This screw closes the cable end of a small round connector and pushes a rubber grommet that steadies the cable. Sizes run from the connector body's flat rear face, positive into the body.

- Body: Pg9 internal thread (15.2 mm, pitch 1.41 mm), 8.5 mm deep; rear face 17 mm across.
- A loose pressure ring lies ahead of the screw. Its bearing face, 13.6 mm across, must stop at +7.2 mm, whatever the torque. Its spigot, 10.4 to 10.6 mm across, points back 1.5 mm from that face.
- The cable, 6.8 mm, passes through and may bend behind the connector.
- Load: only the grommet's squeeze. The cable's pull goes elsewhere.
- Tightened once, with a spanner. No wider than 20 mm, like the connector's other grips.
- Damp air, -10 to 70 °C.
- 20,000 a year.

The pressure ring must stop at a fixed depth, so the head itself is the stop: it seats on the body's rear face, and a 7.2 mm shank sets the position. A relief 2 mm long and 13.6 mm across under the head lets the thread finish before the head lands.

At 20,000 a year, zinc die casting gives the hexagon and the hollow without cutting. Only the shank is turned and threaded, and black nickel protects the whole. The die parts under the head, and the outside of the head tapers away from there.

The hexagon is 16 mm over flats, with its corners rounded to 17.2 mm. The bore is 8 mm, which leaves 0.6 mm a side round the cable, and its rear edge is chamfered where the cable bends. Ahead of a 2 mm web it opens to a hollow that reaches 11 mm at the mouth. This takes the ring's spigot with 0.2 mm a side and leaves about 1.5 mm of wall at the relief.

CAD program (CadQuery, mm):

```python
"""Gland screw. It stands on its head's rear end, z = 0; the body's rear face is at z = GLAND_HEAD, and z points into the body."""

from math import cos, radians, tan
import cadquery as cq

DRAFT = 0.6                                     # degrees
PG9 = 15.2
GLAND_AF, GLAND_D, GLAND_HEAD, GLAND_BORE = 16, 17.2, 4.6, 8
GLAND_SHANK, GLAND_HOLLOW, GLAND_WEB = 7.2, 11, 2
GLAND_RELIEF_W, GLAND_RELIEF_D = 2, 13.6
GLAND_L = GLAND_HEAD + GLAND_SHANK


def turn(*corners):
    """Revolves an outline of (diameter, z) about z."""
    outline = cq.Workplane("XZ").polyline([(d / 2, z) for d, z in corners]).close()
    return outline.revolve(360, (0, 0, 0), (0, 1, 0))


def slim(d, length):
    """A diameter after that length of draft; a negative length widens it."""
    return d - 2 * tan(radians(DRAFT)) * length


def flats(body, across, z, length):
    """Trims to a hexagon, drafted from the parting line at z."""
    hexagon = (
        cq.Workplane("XY", origin=(0, 0, z - length))
        .polygon(6, slim(across, length) / cos(radians(30)))
        .workplane(offset=length)
        .polygon(6, across / cos(radians(30)))
        .loft(ruled=True)
    )
    return body.intersect(hexagon)


rear = slim(GLAND_D, GLAND_HEAD)
head = turn((0, 0), (rear - 0.6, 0), (rear, 0.3), (GLAND_D, GLAND_HEAD), (0, GLAND_HEAD))
head = flats(head, GLAND_AF, GLAND_HEAD, GLAND_HEAD)
shank = turn((0, GLAND_HEAD), (GLAND_RELIEF_D, GLAND_HEAD), (GLAND_RELIEF_D, GLAND_HEAD + GLAND_RELIEF_W), (PG9, GLAND_HEAD + GLAND_RELIEF_W),
             (PG9, GLAND_L - 0.8), (GLAND_RELIEF_D, GLAND_L), (0, GLAND_L))
hollow = turn((0, 0), (GLAND_BORE + 0.8, 0), (GLAND_BORE, 0.4), (GLAND_BORE + 0.1, GLAND_WEB), (GLAND_HOLLOW - 1.6, GLAND_WEB),
              (GLAND_HOLLOW - 0.6, GLAND_WEB + 0.5), (GLAND_HOLLOW, GLAND_L), (0, GLAND_L))

result = head.union(shank).cut(hollow)
```
